A round lidar stands up through our robot's roof, in an opening much larger than itself. We need a cap that covers the opening and looks like part of the faceted body.

Datum: the lidar's axis at roof level. The opening reaches 29 mm to each side and 27.5 mm ahead and behind. The lidar's square base, 50 mm wide, rises 5 mm above the roof; above that it is 46 mm across, and its scanning window starts 34 mm up. Behind, the lid's gap begins at 34 mm. From a seam 32 mm ahead the roof falls by 2 degrees and narrows, from 135 mm each side at the seam to 22 mm each side at 97 mm ahead. The shell there must slide out forward, so the cap may rest only on the roof behind the seam.

No load but a careless hand; wet cloths and detergent. 300 a year.

The cap is small, hollow and faceted all round, with an even wall and a neat bore. That suits injection moulding in ABS: at this size the tool stays modest, and the part is painted like its surroundings.

It is 20 mm high, which covers the lidar's base and stays 14 mm under the scanning window. The wall is 2.5 mm, with 1.25 mm radii in the inside corners.

The foot reaches 66 mm to each side and 96 ahead, and its front edges follow the narrowing roof. The shell falls away beneath it, but with a flat underside only the glue line, 0.1 mm, would part the cap from the shell's rear edge. Formed covers easily differ in height by 0.5 mm, so the shell could bind as it slides out. The underside therefore rises by 1 mm between 31 and 32 mm ahead of the axis and stays level from there forward, which leaves 1.1 mm over that edge. The step slopes, so that the mould's halves close on it without rubbing.

Most sides lean in by 24 degrees. The rear wall is nearly upright, because it must stand on the strip between the opening and the lid's gap. Along its foot runs a small upright land for the gate, off the underside.

The bore goes through the top wall only, so the square base has room in the hollow below. It tapers slightly to 48 mm, which gives draft and leaves 1 mm round the lidar.

CAD program (CadQuery, mm):

```python
"""Pedestal. The faceted cap round the top lidar; it is centred on the lidar and bonded once the top cover is screwed down."""

import math

import cadquery as cq

BOND = 0.1  # glue line
MOULDED = 2.5  # wall of the moulded trim
COVE = MOULDED / 2  # radius in its inside corners
TOP_LIDAR_Y = -250
PEDESTAL_H = 20
RELIEF = (-31, 1)  # from this y forward the underside is raised so far, and the front shell slides out beneath it
PEDESTAL = [(22, -346), (66, -320), (66, -244), (44, -219)]
REAR_Y = PEDESTAL[-1][1] - TOP_LIDAR_Y
GATE_Y = REAR_Y - 0.2  # an upright land along the foot of its rear wall takes the gate, clear of the bonded face
SLOPE = 0.45  # lean of the walls, per unit of height
REAR_SLOPE = 0.1


def symmetric(points):
    """An outline from its right half."""
    return [*points, *[(-x, y) for x, y in reversed(points)]]


def pedestal_form(depth):
    """The pedestal's body with its walls and top moved in by depth, down to z = 0."""
    # the flanks run on 10 past the rear wall, which is then cut to its own steeper slope
    (x1, y1), (x2, y2) = PEDESTAL[-2:]
    tail = (x2 + (x2 - x1) * 10 / (y2 - y1), y2 + 10)
    plan = (
        cq.Workplane("XY", origin=(0, -TOP_LIDAR_Y, 0))
        .polyline(symmetric([*PEDESTAL[:-1], tail]))
        .close()
    )
    if depth:
        plan = plan.offset2D(-depth * math.hypot(1, SLOPE), "intersection")
    body = plan.extrude(PEDESTAL_H - BOND - depth, taper=math.degrees(math.atan(SLOPE)))

    foot = REAR_Y - depth * math.hypot(1, REAR_SLOPE)
    lean = REAR_SLOPE * PEDESTAL_H
    rear = (
        cq.Workplane("YZ")
        .polyline([(-110, -PEDESTAL_H), (foot + lean, -PEDESTAL_H), (foot - lean, PEDESTAL_H), (-110, PEDESTAL_H)])
        .close()
        .extrude(80, both=True)
    )
    return body.intersect(rear)


cavity = pedestal_form(MOULDED).edges("not <Z").fillet(COVE)

gate_land = cq.Workplane("XY").box(140, 5, PEDESTAL_H, centered=(True, False, True)).translate((0, GATE_Y, 0))

lidar = (
    cq.Workplane("XZ")
    .polyline([(0, 0), (24.5, 0), (24, PEDESTAL_H), (0, PEDESTAL_H)])
    .close()
    .revolve(360, (0, 0, 0), (0, 1, 0))
)

relief = (
    cq.Workplane("YZ")
    .polyline([(RELIEF[0] + 1, -1), (RELIEF[0] - RELIEF[1], RELIEF[1]), (-110, RELIEF[1]), (-110, -1)])
    .close()
    .extrude(80, both=True)
)

result = pedestal_form(0).cut(gate_land).cut(cavity).cut(lidar).cut(relief)
```
